- Carries the two circuit boards of a small boat, above its motors.
- Datum: hull centre; x across, y aft.
- It rests on four posts, 7 mm across, with pilot holes for 2.9 mm screws at (68, -14), (68, 44), (-68, 14) and (-68, -44). They stand 8 mm above the gear cases.
- Main board: 104 x 76 mm, centred, with M3 holes at x = ±47, y = ±33.
- Charge controller: 62 x 40 mm, centred at (0, 72), with M3 holes at x = ±27, y = 56 and 88.
- Both boards warm up and need air from below. They sit on 6 mm spacers, with 4 mm high nuts underneath.
- Set screws at x = ±83.5, y = 0 must stay reachable from above.
- A battery stands forward of y = -99.
- Load: under 0.2 kg. Damp air up to about 45 °C. 20 a year.

With so little load, a flat sheet on four posts is enough. I cut it by laser from 2 mm ABS, which insulates and does not mind damp.

The main part is 152 x 104 mm. Its edge at x = ±76 leaves 7.5 mm to the set screws' axes, so a key passes beside it. A tab, 72 x 44 mm, runs aft under the charge controller only, and leaves the hold open on both sides for leads.

An opening of 82 x 54 mm under the main board and one of 40 x 26 mm under the controller let air reach the warm undersides. About 10 mm of sheet remains between the larger opening and each board screw.

All twelve holes are 3.4 mm, which clears both the M3 and the 2.9 mm screws. The 4 mm nuts hang below the sheet, within the posts' 8 mm rise. The corners are rounded to 4 mm in plan, but the cut edges stay square. Scrape them to a bevel of about 0.3 mm wherever a lead passes, so no sharp edge rubs a cable.

The model, in build123d:

```python
"""Tray."""

from build123d import *

SIDES = STARBOARD, PORT = -1, 1  # the bow points toward -y
CLEAR = 3.4
TRAY_W = 152
TRAY_L = 104
TRAY_T = 2
TRAY_TAB = (72, 44)
TRAY_HOLES = [(s * 68, s * y) for s in SIDES for y in (-14, 44)]
BOARD_HOLES = [(x, y) for x in (-47, 47) for y in (-33, 33)]
CHARGER_Y = 72
CHARGER_HOLES = [(x, y) for x in (-27, 27) for y in (-16, 16)]

with BuildPart() as tray:
    with BuildSketch() as plan:
        Rectangle(TRAY_W, TRAY_L)
        with Locations((0, TRAY_L / 2)):
            Rectangle(*TRAY_TAB, align=(Align.CENTER, Align.MIN))
        fillet(plan.vertices(), 4)
        RectangleRounded(82, 54, 8, mode=Mode.SUBTRACT)  # air to the main board's underside
        with Locations((0, CHARGER_Y)):  # air to the charge controller's underside
            RectangleRounded(40, 26, 6, mode=Mode.SUBTRACT)
        with Locations(*TRAY_HOLES, *BOARD_HOLES, *[(x, CHARGER_Y + y) for x, y in CHARGER_HOLES]):
            Circle(CLEAR / 2, mode=Mode.SUBTRACT)
    extrude(amount=TRAY_T)

result = tray.part
```
